Floor of a small quadcopter's body; everything is screwed to it. Datum: its centre, x to the tail, mm. Holes take 3 mm screws, or 3 mm pegs 2.5 mm long, unless stated.
- Arms on the diagonals: radius 116 and 136, 18 each side; radius 126, 21 each side. Beyond radius 145 they drop below the floor. Each lifts 25 N at radius 265.
- Walls on four sides, reaching 139: 131 out, at ±4.5, ±11.5, ±46, ±53.
- Legs: x ±48, y 0 and ±122. Posts: (±95, ±30).
- Two circuit boards, 84 x 60 at y ±86, cooled from below: x ±38, y ±60 and ±112.
- Battery terminals, 25 V between the poles, the nearest screw tips 3.5 mm above: (±4, 0), (0, 5), (4, -5); 5 mm screws at (53.3, ±17.3).
- Sensor (72, ±25); lead clamp x 96, 101, 117, 122; aerial, 6.5 hole, (-116, 0).
- Supply leads are held down at radius 96 on each diagonal.
- 12 a year; the shop doesn't cut carbon fibre.

Battery terminals 3.5 mm above the floor call for an insulator, and carbon is ruled out, so I use phenolic laminate, drilled and routed from sheet. At 3 mm thick it swallows the 2.5 mm pegs.

The outline is an octagon 274 mm across. Its diagonal edges lie 144 mm from the centre, just inside the arms' drop at 145, and its sides stay 2 mm inside the walls' outer faces.

Under each board a 66 x 52 mm opening lets in cooling air and still leaves material round the board's four holes. Windows on both sides of each diagonal save mass and leave a spoke 11 mm wide, so a cable tie can go round spoke and supply leads at radius 96. Four more windows, 20 x 40 mm, lighten nose and tail.

The 3 mm screws and the pegs share one hole size, 3.4 mm. Corners have radii of 3 or 8 mm, which a router cutter can follow.

The part in CadQuery (millimetres):

```python
"""Main plate."""

import math
import cadquery as cq

M3_CLEAR = 3.4
MAIN_T = 3
CORNER_R = 3
ROD_X = 48
ROD_Y = 122
MAIN_PLATE = (137, 67, 67, 137)
PANEL_SCREW_XS = (4.5, 53)
PANEL_SCREW_Y = 131
PANEL_PEG_XS = (11.5, 46)
HATCH_R = 8
VENT_L, VENT_W = 66, 52
WINDOW_ROOT, WINDOW_TIP, WINDOW_W, SPOKE_W = 70, 106, 24, 11  # lighten the main plate on both sides of each diagonal
END_WINDOW_X, END_WINDOW_Y, END_WINDOW = 113, 38, (20, 40)  # and at nose and tail
SPACER_X, SPACER_Y = 95, 30
CORNERS = {"rear right": 45, "front right": 135, "front left": 225, "rear left": 315}
ARM_W = 46
ARM_CHEEK_T = 4
ARM_SCREW_RS = (116, 136)
ARM_SCREW_Y = 18
ARM_PEG_R = 126
BUS_PCD = 52
BUS_BOLT_X = 4
BUS_PACK_ANGLE = 18
BUS_PEG_Y = 5
FUSE_PITCH = 30
M5_CLEAR = 5.5
BOARD_Y = 86
BOARD_HOLE_X = 38
BOARD_HOLE_Y = 26
SENSOR_X = 72
SENSOR_SCREW_Y = 25
GRIP_X = 109
GRIP_SCREW_X = 8
GRIP_PEG_X = 13
AERIAL_X = -116
SMA_HOLE = 6.5


def four(x, y, dx=0):
    """The corners of a rectangle about (dx, 0)."""
    return [(dx + i * x, j * y) for i in (1, -1) for j in (1, -1)]


def turned(point, angle):
    c, s = math.cos(math.radians(angle)), math.sin(math.radians(angle))
    return (point[0] * c - point[1] * s, point[0] * s + point[1] * c)


def octagon(end_x, end_y, side_x, side_y):
    half = [(end_x, -end_y), (end_x, end_y), (side_x, side_y), (-side_x, side_y)]
    return half + [(-x, -y) for x, y in half]


ROD_SPOTS = [(x, y) for y in (-ROD_Y, 0, ROD_Y) for x in (-ROD_X, ROD_X)]
PANEL_SPOTS = [turned((side * x, PANEL_SCREW_Y), a) for a in (0, 90, 180, 270) for side in (1, -1) for x in PANEL_SCREW_XS]
PANEL_PEG_SPOTS = [turned((side * x, PANEL_SCREW_Y), a) for a in (0, 90, 180, 270) for side in (1, -1) for x in PANEL_PEG_XS]
ARM_PEG_SPOTS = [(ARM_PEG_R, side * (ARM_W - ARM_CHEEK_T) / 2) for side in (1, -1)]
ARM_FOOT_SPOTS = [(r, y) for r in ARM_SCREW_RS for y in (ARM_SCREW_Y, -ARM_SCREW_Y)]
SPACER_SPOTS = four(SPACER_X, SPACER_Y)
BOARD_SPOTS = [turned((x, BOARD_Y + y), a) for a in (0, 180) for x, y in four(BOARD_HOLE_X, BOARD_HOLE_Y)]
BUS_BOLT_SPOTS = [(BUS_BOLT_X, 0), (-BUS_BOLT_X, 0)]
BUS_PEG_SPOTS = [(0, BUS_PEG_Y), (BUS_BOLT_X, -BUS_PEG_Y)]  # they fit one way only
SENSOR_SPOTS = [(SENSOR_X, SENSOR_SCREW_Y), (SENSOR_X, -SENSOR_SCREW_Y)]
GRIP_SPOTS = [(GRIP_X + GRIP_SCREW_X, 0), (GRIP_X - GRIP_SCREW_X, 0)]
GRIP_PEG_SPOTS = [(GRIP_X + GRIP_PEG_X, 0), (GRIP_X - GRIP_PEG_X, 0)]
PACK_LUGS = (-BUS_PACK_ANGLE, BUS_PACK_ANGLE)
POST_SPOTS = [turned((BUS_PCD / 2 + FUSE_PITCH, 0), a) for a in PACK_LUGS]


def on_arms(spots):
    return [turned(p, a) for a in CORNERS.values() for p in spots]


def prism(points, radius):
    """A plate-thick polygon with rounded corners."""
    return cq.Workplane("XY").polyline(points).close().extrude(MAIN_T).edges("|Z").fillet(radius)


def rounded_windows(spots, length, width):
    return cq.Workplane("XY").pushPoints(spots).rect(length, width).extrude(MAIN_T).edges("|Z").fillet(HATCH_R)


plate = (
    prism(octagon(*MAIN_PLATE), CORNER_R)
    .cut(rounded_windows([(0, BOARD_Y), (0, -BOARD_Y)], VENT_L, VENT_W))  # cooling air for the boards
    .cut(rounded_windows(four(END_WINDOW_X, END_WINDOW_Y), *END_WINDOW))
)

for side in (1, -1):
    window = prism(
        [
            (WINDOW_ROOT, side * SPOKE_W / 2),
            (WINDOW_TIP, side * SPOKE_W / 2),
            (WINDOW_TIP, side * (SPOKE_W / 2 + WINDOW_W)),
            (WINDOW_ROOT + WINDOW_W, side * (SPOKE_W / 2 + WINDOW_W)),
        ],
        CORNER_R,
    )
    for angle in CORNERS.values():
        plate = plate.cut(window.rotate((0, 0, 0), (0, 0, 1), angle))

M3_SPOTS = [
    *ROD_SPOTS, *PANEL_SPOTS, *on_arms(ARM_FOOT_SPOTS), *SPACER_SPOTS, *BOARD_SPOTS, *BUS_BOLT_SPOTS, *SENSOR_SPOTS, *GRIP_SPOTS,
    *PANEL_PEG_SPOTS, *on_arms(ARM_PEG_SPOTS), *BUS_PEG_SPOTS, *GRIP_PEG_SPOTS,
]

result = (
    plate.faces(">Z").workplane(origin=(0, 0, 0))
    .pushPoints(M3_SPOTS).hole(M3_CLEAR)
    .pushPoints(POST_SPOTS).hole(M5_CLEAR)
    .pushPoints([(AERIAL_X, 0)]).hole(SMA_HOLE)  # SMA bulkhead, 1/4-36
)
```
